At the top of a camera gimbal's yaw shaft, one part must hold the upper bearing on the shaft and carry the magnet that tells the motor its angle.

- Shaft: 15 mm bearing seat up to a shoulder, then an M12 x 0.5 stud 2.8 mm long, relieved over its first 1.1 mm.
- Bearing 15 x 21 x 4: its top is level with the shoulder. The inner ring, 18 mm across, turns; the outer ring stands still.
- Ring magnet: 22.5 outside, 14 inside, 2 mm high, bonded on after tightening. It must clear the outer ring, and its field must not be disturbed.
- A circuit board lies 4.4 mm above the shoulder.
- Load: 0.77 kg hanging at 5 g plus 16 N preload, 54 N in all.

The magnet rules out ordinary steel, which would draw its field aside. I turn the nut from 303 stainless, which is practically non-magnetic and cuts a clean fine thread.

It is tightened hard on the shaft's shoulder, so the preload does not depend on the fitter's hand. A rim 17.2 mm across reaches past the 15 mm seat and holds the inner ring, but stays inside that ring's 18 mm.

The rim is 0.8 mm thick and the magnet rests on it, which lifts the magnet 0.8 mm clear of the standing outer ring. Above the rim a 13.95 mm seat centres the magnet, with 0.05 mm left for adhesive.

Nut and magnet end level at 2.8 mm, 1.6 mm below the board. A slot 1.5 mm wide and 0.6 mm deep across the top takes a pin key, so no hexagon is needed where the magnet goes. At 54 N the thread is hardly loaded.

The model, in build123d:

```python
"""Yaw preload nut."""

from collections import namedtuple
from build123d import *

Joint = namedtuple("Joint", "shaft bore thread washer bearing width rim rim_h tube stator rotor pilot flange bolts screws pin pin_r rise")
LARGE = Joint(shaft=15, bore=10, thread=12, washer=17.9, bearing=21, width=4, rim=22.5, rim_h=0.8, tube=23, stator=35, rotor=40,
              pilot=18.5, flange=29, bolts=24, screws=(30, 150, 270), pin=None, pin_r=None, rise=0)
NUT_H = 2.8
NUT_RIM = 0.8
NUT_SLOT = (1.5, 0.6)
GLUE = 0.05


def turned(*profile):
    """A solid of revolution about z, from (diameter, height) corners."""
    with BuildPart() as part:
        with BuildSketch(Plane.XZ):
            Polygon(*[(d / 2, z) for d, z in dict.fromkeys(profile)], align=None)
        revolve(axis=Axis.Z)
    return part.part


def nut_outside(joint):
    rim, seat = joint.shaft + 2.2, joint.thread + 2 - GLUE
    return [(rim, 0), (rim, NUT_RIM), (seat, NUT_RIM), (seat, NUT_H)]


joint = LARGE

with BuildPart() as nut:
    add(turned((joint.thread, 0), *nut_outside(joint), (joint.thread, NUT_H)))
    with Locations((0, 0, NUT_H)):
        Box(2 * joint.shaft, NUT_SLOT[0], 2 * NUT_SLOT[1], mode=Mode.SUBTRACT)  # for a pin key

result = nut.part
```
